Two equal blades shut off the air in a floor register. Datum: the blade's axis, at mid-length of the box.

- Axes are 43 mm apart. Shut, the blades overlap by 2 to 3 mm; they open through 89°.
- End walls: inner faces at x = ±121, 1 mm thick, holes 5.9 mm. The far wall, at −121, goes on last.
- End sills stop at x = −113.6 and 108.6.
- Side flanges start 19.2 mm from the axis, walls at 24.6 mm. One blade shuts down onto its flange, 3.4 mm below the axis; the other shuts up against its flange, 3.6 mm below.
- Fixed parts above: 23.8 mm from the axis.
- Drive: a 3 mm pin on a 10 mm crank, 44° above the blade's plane. Its collar, at x = 108, presses the blade toward the far wall with 10 N.
- Air: 50 Pa, damp.
- 400,000 a year.

The blade has to be light, turn on its own axle and carry its own crank. All of that is folded from one strip of 0.6 mm DC01 in a progressive die, then painted.

A ridge 5 mm wide along the middle stiffens the blade and runs on through both end walls as the axles, 248 mm overall. Their ends are chamfered to find the holes. Shoulders on the ridge take the 10 N against the far wall.

At 45.5 mm wide the blades overlap by 2.5 mm, cover the side flanges by 3.5 mm and clear the walls by 1.8 mm, or by 1.5 mm at the closest point of the swing. Open, the edge rises 22.8 mm and passes 1 mm under the fixed parts. The wings lie 3.5 mm below the axis, level with the flanges.

An ear bent up at the drive end has a 3.2 mm hole for the pin. One low rib in each wing stiffens the thin sheet.

CAD program (CadQuery, mm):

```python
"""Damper blade."""

import math

import cadquery as cq

SIDE_L = 242
CORNER_R = 2
BLADE_W, BLADE_FAR = 45.5, -113
BLADE_T = 0.6
RIB_Y, RIB_W, RIB_H = 15, 1.5, 1
RIB_L = 198  # the longest embossing punch
RIDGE_W, RIDGE_TOP, WING_Z = 5, 2.1, -3.5  # the middle ridge runs on as the axle; heights from its axis
AXLE_L = 248
AXLE_BOTTOM = -1.25
LEAD_IN, END_PLAY, EAR_TOP = 1.5, 0.8, 11
WHEEL_X = 114.5
RIM_W = 3.5
CRANK_R, CRANK_ANGLE, EYE_HOLE = 10, 44, 3.2
BAR_T = 0.5
RIM_GAP = 1.5  # between the drive wheel's rim and the bar that carries the pin
COLLAR_L = 1


def polar(radius, angle):
    return radius * math.cos(math.radians(angle)), radius * math.sin(math.radians(angle))


END_X = SIDE_L / 2
CRANK = polar(CRANK_R, CRANK_ANGLE)
BAR_X = WHEEL_X - RIM_W - RIM_GAP - BAR_T
BLADE_NEAR = BAR_X - COLLAR_L
WING_Y, LEG_BOTTOM = RIDGE_W / 2 + BLADE_T, WING_Z + 1.5 * BLADE_T

t = BLADE_T


def ridge(x, length, bottom):
    """The ridge's channel from x on, with legs down to `bottom`."""
    outer, inner = RIDGE_W / 2, RIDGE_W / 2 - t
    return (
        cq.Workplane("YZ", origin=(x, 0, 0))
        .moveTo(-outer, bottom)
        .lineTo(-outer, RIDGE_TOP - 2 * t)
        .tangentArcPoint((2 * t, 2 * t))
        .lineTo(outer - 2 * t, RIDGE_TOP)
        .tangentArcPoint((2 * t, -2 * t))
        .lineTo(outer, bottom)
        .lineTo(inner, bottom)
        .lineTo(inner, RIDGE_TOP - 2 * t)
        .tangentArcPoint((-t, t))
        .lineTo(-inner + t, RIDGE_TOP - t)
        .tangentArcPoint((-t, -t))
        .lineTo(-inner, bottom)
        .close()
        .extrude(length)
    )


def folded(plane, leg, leg_top, wing_end):
    """Section of a sheet folded along a centre line: down the leg, then out at the wing's height."""
    side = 1 if wing_end > leg else -1
    outer, inner = leg - side * t / 2, leg + side * t / 2
    under, over = WING_Z - t / 2, WING_Z + t / 2
    return (
        plane.moveTo(outer, leg_top)
        .lineTo(outer, under + 2 * t)
        .tangentArcPoint((side * 2 * t, -2 * t))
        .lineTo(wing_end, under)
        .lineTo(wing_end, over)
        .lineTo(inner + side * t, over)
        .tangentArcPoint((-side * t, t))
        .lineTo(inner, leg_top)
        .close()
    )


def emboss(y, under):
    """A swell with walls at 45 degrees and round ends; `under` raises it by the sheet's thickness."""
    return (
        cq.Workplane("XY", origin=((BLADE_FAR + BLADE_NEAR) / 2, y, WING_Z - t / 2 - RIB_H + under))
        .slot2D(RIB_L, RIB_W)
        .extrude(RIB_H, taper=-45)
    )


leg_y, ear_root = (RIDGE_W - t) / 2, BLADE_NEAR - 2 * t

blade = ridge(-AXLE_L / 2, AXLE_L, AXLE_BOTTOM).edges("|Y").edges("<Z").chamfer(LEAD_IN)
# shoulders, which the pin's collar presses on the far wall
blade = blade.union(ridge(-END_X, SIDE_L - END_PLAY, LEG_BOTTOM))

for side, end in ((-1, BLADE_NEAR), (1, ear_root)):
    plane = cq.Workplane("YZ", origin=(BLADE_FAR, 0, 0))
    blade = blade.union(folded(plane, side * leg_y, 0, side * BLADE_W / 2).extrude(end - BLADE_FAR))

blade = (
    blade.edges("|Z and (<Y or >Y)")
    .filter(lambda e: e.Center().y < 0 or e.Center().x < 0)
    .fillet(CORNER_R)
)

for y in (-RIB_Y, RIB_Y):
    blade = blade.union(emboss(y, 0)).cut(emboss(y, t))

ear_bend = folded(
    cq.Workplane("XZ", origin=(0, WING_Y, 0)), BLADE_NEAR - t / 2, LEG_BOTTOM + t, ear_root - t
).extrude(WING_Y - BLADE_W / 2)

# The crank ear above its bend, as wide as the wing that it is bent up from
ear = (
    cq.Workplane("YZ", origin=(BLADE_NEAR - t, 0, 0))
    .polyline(
        [
            (WING_Y, LEG_BOTTOM),
            (BLADE_W / 2, LEG_BOTTOM),
            (BLADE_W / 2, 0),
            (2 * CRANK[0] - WING_Y, EAR_TOP),
            (WING_Y, EAR_TOP),
        ]
    )
    .close()
    .extrude(t)
    .edges("|X")
    .edges("not <Z")
    .fillet(CORNER_R)
)
eye = cq.Workplane("YZ", origin=(BLADE_NEAR - t, 0, 0)).moveTo(*CRANK).circle(EYE_HOLE / 2).extrude(t)

result = blade.union(ear_bend).union(ear.cut(eye))
```
